- Carries a dome radiometer, its fan and its plastic cover above a flat plate, and can be levelled. 1,200 a year.
- Datum: dome axis and plate surface; x toward the cover's tail.
- Radiometer: underside at 61, on two 40 mm pillars with M5 threads, 65 apart on a line at 58° to x.
- Two 6 mm shoulder screws stand in the plate at x = ±32.5; their springs press down with 95 N in all.
- Cover: inside radius 112.3 near height 20, with 2° of draft. M4 thumb screws enter at height 54, at 11° and 169°.
- Tail, inside: y from -112.2 to -10.5, ending at x = 200. Its lower rim rises at 23.5° from x = 118.
- Fan: 60 square, M4 holes 50 apart, blowing into the tail. Its M8 x 1 socket faces the tail's end.
- Most of the air must leave round the dome. Outdoors.

Floor, fan mount and cover fixings lie in different planes, so one bent sheet replaces several brackets. 5052-H32 bends at an inside radius equal to its 3 mm thickness and stands weather.

- The floor is a disc of 111.8 mm radius with its top at 21 mm, where 40 mm pillars reach 61. The gap of half a millimetre to the cover sends the air out by the dome.
- Holes for three M6 press nuts lie on an 88 mm radius, 120° apart. Levelling screws in them push against the springs, and three points can't rock.
- Two tabs, 14 mm wide, are bent to 92° to lie along the drafted cover. They take M4 press nuts; reliefs beside them free the bend.
- A flap rises at 23.5° with the tail's rim. It has a 57 mm opening for the fan and a notch for the radiometer's lead.
- The flap's end is turned up and tapped M8 x 1 for the socket.

CAD program (CadQuery, mm):

```python
"""Ventilator tray."""

import math
import cadquery as cq

COVER_R = 115
COVER_Z = 16
COVER_WALL = 2.5
COVER_DRAFT = 2
TAIL_RISE = 23.5
THUMB_ANGLES = (11, 169)
THUMB_Z = 54
TRAY_Z, TRAY_T, TRAY_R, TRAY_BEND_R, TAB_W, TAB_TOP, TAB_RELIEF = 18, 3, 111.8, 3, 14, 61, (104, 3)  # half a millimetre from the cover all round, so that the air leaves by the dome
FLAP_X, FLAP_Y, FLAP_L, FLAP_TAPER, FAN_AT, FAN_HOLES, LEAD_NOTCH = 115, (-111.7, -11), 84.5, 1.8, (46, -49), 50, (25, 6, 7)
APRON_W = 86
APRON_LEG = 17
VENT_SOCKET_UP = 9
VENT_SOCKET_D = 8
VENT_FOOT_R = 88
VENT_FEET = (45, 165, 285)
METER_SCREW = 32.5
METER_TURN = 58
HOLD_D = 6
CLEAR = {3: 3.4, 4: 4.5, 5: 5.5, 6: 6.6, 8: 9}


def polar(r, angle):
    return (r * math.cos(math.radians(angle)), r * math.sin(math.radians(angle)))


def bent_sheet(start, z, t, r, angle, back, leg, width):
    """A sheet across XZ: flat for back, then bent up at start, then straight for leg."""

    def at(radius, a, along=0):
        (x, y), (dx, dy) = polar(radius, a - 90), polar(along, a)
        return (start + x + dx, z + t + r + y + dy)

    return (
        cq.Workplane("XZ")
        .moveTo(start - back, z)
        .lineTo(start, z)
        .threePointArc(at(r + t, angle / 2), at(r + t, angle))
        .lineTo(*at(r + t, angle, leg))
        .lineTo(*at(r, angle, leg))
        .lineTo(*at(r, angle))
        .threePointArc(at(r, angle / 2), at(r, 0))
        .lineTo(start - back, z + t)
        .close()
        .extrude(width / 2, both=True)
    )


def past_bend(start, z, t, r, angle, leg):
    """The frame on the outer face of such a sheet, so far along its leg."""
    return (
        cq.Location((start, 0, z + t + r))
        * cq.Location((0, 0, 0), (0, 1, 0), -angle)
        * cq.Location((leg, 0, -t - r))
    )


COVER_LEAN = math.tan(math.radians(COVER_DRAFT))


def cover_r(z):
    return COVER_R - (z - COVER_Z) * COVER_LEAN


TAB_ANGLE, TRAY_OUT, TAB_UNDER, CLINCH_HOLES = 90 + COVER_DRAFT, TRAY_T + TRAY_BEND_R, COVER_WALL + 0.25, {4: 5.4, 6: 8.7}
TAB_BEND = cover_r(TRAY_Z + TRAY_OUT) - TAB_UNDER - TRAY_OUT
TAB_LEG, APRON_ANGLE, FLAP_MIDDLE = TAB_TOP - TRAY_Z - TRAY_OUT, TAB_ANGLE - TAIL_RISE, sum(FLAP_Y) / 2
ON_FLAP = past_bend(FLAP_X, TRAY_Z, TRAY_T, TRAY_BEND_R, TAIL_RISE, 0) * cq.Location((0, 0, TRAY_T))
ON_VENT_SOCKET = past_bend(FLAP_L, -TRAY_T, TRAY_T, TRAY_BEND_R, APRON_ANGLE, VENT_SOCKET_UP)
PILLARS = [polar(METER_SCREW, METER_TURN + a) for a in (0, 180)]


def tray_floor():
    """Its reliefs free the tabs for bending."""
    root, wide = TAB_RELIEF
    floor = cq.Workplane("XY", origin=(0, 0, TRAY_Z)).circle(TRAY_R).extrude(TRAY_T)
    relief = (
        cq.Workplane("XY")
        .box(TRAY_R + 1 - root, TAB_W + 2 * wide, TRAY_T, centered=(False, True, False))
        .translate((root, 0, TRAY_Z))
    )
    for a in THUMB_ANGLES:
        floor = floor.cut(relief.rotate((0, 0, 0), (0, 0, 1), a))
    return floor


def flap_sheet():
    """It narrows as the cover does; the radiometer's lead leaves by the notch."""
    x, wide, deep = LEAD_NOTCH
    return (
        cq.Workplane("XY")
        .polyline([
            (0, FLAP_Y[0]),
            (FLAP_L, FLAP_Y[0] + FLAP_TAPER),
            (FLAP_L, FLAP_Y[1] - FLAP_TAPER),
            (0, FLAP_Y[1]),
        ])
        .close()
        .extrude(-TRAY_T)
        .pushPoints([(x, FLAP_Y[0])])
        .slot2D(2 * deep, wide, 90)
        .cutBlind(-TRAY_T)
        .center(*FAN_AT)
        .circle(57 / 2)
        .rarray(FAN_HOLES, FAN_HOLES, 2, 2)
        .circle(CLEAR[4] / 2)
        .cutBlind(-TRAY_T)
    )


# The apron hangs on the flap, with the vent's socket in it
socket = cq.Workplane(cq.Plane(ON_VENT_SOCKET)).circle(VENT_SOCKET_D / 2).extrude(TRAY_T + 1, both=True)
apron = (
    bent_sheet(FLAP_L, -TRAY_T, TRAY_T, TRAY_BEND_R, APRON_ANGLE, 1, APRON_LEG, APRON_W)
    .cut(socket)
    .translate((0, FLAP_MIDDLE, 0))
)
flap = flap_sheet().union(apron)

# A tab, with the hole for its thumb screw's nut square to the cover
nx, nz = polar(1, COVER_DRAFT)
thumb_hole = (
    cq.Workplane(cq.Plane((cover_r(THUMB_Z), 0, THUMB_Z), (0, 1, 0), (nx, 0, nz)))
    .circle(CLINCH_HOLES[4] / 2)
    .extrude(-(TAB_UNDER + TRAY_T + 1))
)
tab = bent_sheet(TAB_BEND, TRAY_Z, TRAY_T, TRAY_BEND_R, TAB_ANGLE, 10, TAB_LEG, TAB_W).cut(thumb_hole)

flap_bend = bent_sheet(
    FLAP_X, TRAY_Z, TRAY_T, TRAY_BEND_R, TAIL_RISE, FLAP_X, 0.01, FLAP_Y[1] - FLAP_Y[0]
).translate((0, FLAP_MIDDLE, 0))

tray = tray_floor().union(flap_bend).union(cq.Workplane(obj=flap.val().moved(ON_FLAP)))
for a in THUMB_ANGLES:
    tray = tray.union(tab.rotate((0, 0, 0), (0, 0, 1), a))

# Holes in the floor
tray = (
    tray.pushPoints([(-METER_SCREW, 0), (METER_SCREW, 0)])
    .circle(CLEAR[HOLD_D] / 2)
    .cutBlind(TRAY_T)
    .pushPoints(PILLARS)
    .circle(CLEAR[5] / 2)
    .cutBlind(TRAY_T)
    .pushPoints([polar(VENT_FOOT_R, a) for a in VENT_FEET])
    .circle(CLINCH_HOLES[6] / 2)
    .cutBlind(TRAY_T)
)

result = tray
```
